- Job: gives a welded tube frame a threaded seat for an M8 screw. Six seats carry the machine's deck and four its electrical backplate.
- Sits on the flat of a 50 mm square steel tube with 3 mm wall and 4 mm corner radii, centred on the tube. It becomes part of the frame.
- The screw comes in square to the seat, on its middle, and ends 8 mm below the seat's face. It must not touch the tube.
- At the deck, a shim washer of 30 mm diameter lies on the seat and needs full support.
- Load: deck and everything on it weigh about 170 kg. If only three of the six seats bear, each takes about 560 N.
- Indoors, coated together with the frame.
- 600 a year.

A 3 mm tube wall holds too few turns of an M8 thread, so the thread gets its own block. It must weld to the tube, which makes it mild steel. At this size flat bar is the natural stock: saw to length, drill, tap, and no face needs milling because shims take up the height.

The pad is 35 mm square. That supports the whole 30 mm washer, and on the tube's 42 mm flat it leaves 3.5 mm on each side for the weld.

It is 10 mm thick. The screw engages over 8 mm, one diameter, and stops 2 mm short of the tube. The thread runs right through, which is easier to tap than a blind hole. The machine's weight presses on the washer with less than 1 MPa, so it doesn't decide the size.

CAD program (CadQuery, mm):

```python
"""Frame pad."""

import cadquery as cq

PAD_T = 10
PAD = 35

result = (
    cq.Workplane("XY")
    .rect(PAD, PAD)
    .circle(8 / 2)
    .extrude(PAD_T)
)
```
